The sliding door of a hen house is worked by a flat bar that runs out through the side of the pen. This piece joins the two. One goes on each coop, 5,000 a year.

Take the door's front face as datum; it is flat rigid PVC here. The bar is 30 x 16 mm and runs parallel to the door, 16 mm dimension upright, with its centre line 21.5 mm in front of the face. Your piece sits directly beneath it. The buyer fits the bar with one M6 x 30 thumb screw from above, without tools. Below and in front there is free space.

When somebody leans on the bar's outer end, the screw is pulled upward with 314 N, or sideways, away from the door, with about 340 N. Normal pulls along the bar stay under 30 N. Expect rain, dust and hosing.

The upward pull acts 21.5 mm out from the door, so it tries to peel the block off. I make the block 50 mm long, 30 mm deep and 16 mm high, and cement its 50 x 16 mm side to the door. The peeling stress is 314 x 21.5 / (50 x 16² / 6) = about 3 MPa. The sideways pull acts 8 mm above the middle of that face and gives about 2 MPa.

Rigid PVC matches the door, so solvent cement works, and the block is simply sawn from solid strip.

The M6 hole is tapped right through in a jig. It lies 6.5 mm forward of the block's middle, which puts it under the bar's centre line. After the 16 mm bar, a 30 mm screw has 14 mm left to engage. Counting half the thread's surface, 314 N is about 2.4 MPa, so no metal insert is needed. The hole still has 5.5 mm of plastic in front of it.

The model, in CadQuery:

```python
"""Door block. The origin is the block's middle: the door's front face is at y = +15, and the bar lies on top, at z = +8.
PEN_L, DOOR_Y and PULL_Y are measured along the coop, and serve only to place the hole."""

import cadquery as cq

PEN_L = 780
T, PLAY = 10, 0.2  # thickness of boards and sheet, play on each side of them
STRIP_W = 30
STRIP_T = 16
M6 = 6
LIP = 2.3
POST_T = T + 2 * PLAY + 2 * LIP
DOOR_Y = PEN_L - 1 - POST_T / 2
PULL_Y = 745
DOOR_BLOCK_L = 50
DOOR_BLOCK_HOLE = PULL_Y - DOOR_Y + (T + STRIP_W) / 2

block = (
    cq.Workplane("XY")
    .box(DOOR_BLOCK_L, STRIP_W, STRIP_T)
    .faces(">Z")
    .workplane(origin=(0, 0, 0))
    .pushPoints([(0, DOOR_BLOCK_HOLE)])
    .hole(M6)
)

result = block
```
